In a robot joint, a bundle of thin wires comes up the axis out of a turning tube, and this part must hold it there, and a second bundle, to the neighbouring joint, at x = 32 mm, y = 0, so that neither the tube's mouth nor the plugs feel the joint's full turn each way. It is clamped between M3 hexagonal posts, 5.5 mm across flats, at x = 12, y = ±24 mm from the axis, and takes rubber grommets made for 6 mm holes in 2 mm panels. The bundles arrive finished, with plugs 7.4 mm or more across their corners, and 900 pieces are needed a year.

The plugs don't pass a 6 mm hole, so each eye must open sideways. A 2 mm slit lets the thin wires in a few at a time, and the slit grommet then closes round them.

The shape follows from the four points: three arms, 7 mm wide, run from the axis to the two posts and to the outer eye. That width covers the posts' hexagons, which are 6.4 mm across corners. Each eye keeps 2 mm of metal round its hole. The slits face away from the arms, toward -x on the axis and +x at the outer eye, so they cut no load path.

Wire forces are small, and the grommets settle the thickness at 2 mm. Flat 5052 sheet, laser-cut, needs no bend and no tool.

The model, in build123d:

```python
"""Large cable bridge. Clamped between the lower and upper M3 posts. Its grommet grips the bus on the joint's axis, so that the wires neither touch the turning sleeve's mouth nor twist in their plugs.
Eyes and grommets are slit, and go round the finished harness."""

from collections import namedtuple
from build123d import *

BRIDGE_T = 2
BRIDGE_ARM = 7
EYE_SLIT = 2
GROMMET_HOLE = 6
Board = namedtuple("Board", "name d posts notch plugs pairs branch hold")
LARGE_BOARD = Board("Large", 76, [(12, 24), (12, -24), (-24, -11)], 29, [(23, 18.5), (-24, -20), (-1, -22), (-13, -22), (-19, 2)],
                    [(-10, 29), (-3, 20.5), (4, 30.5)], [(-30, -3.3), (-30, 6.3)], (32, 0))
X = Vector(1, 0, 0)
board = LARGE_BOARD

eyes = [(0, 0), board.hold] if board is LARGE_BOARD else [(0, 0)]
with BuildPart() as bridge:
    with BuildSketch():
        for end in board.posts[:2] + eyes[1:]:
            SlotCenterPoint(Vector(end) / 2, end, BRIDGE_ARM)
        with Locations(*eyes):
            Circle(GROMMET_HOLE / 2 + 2)
            Circle(GROMMET_HOLE / 2, mode=Mode.SUBTRACT)
        with Locations(*(Vector(eye) + X * side * GROMMET_HOLE / 2 for eye, side in zip(eyes, (-1, 1)))):
            Rectangle(GROMMET_HOLE, EYE_SLIT, mode=Mode.SUBTRACT)
        with Locations(*board.posts[:2]):
            Circle(1.6, mode=Mode.SUBTRACT)
    extrude(amount=BRIDGE_T)

result = bridge.part
```
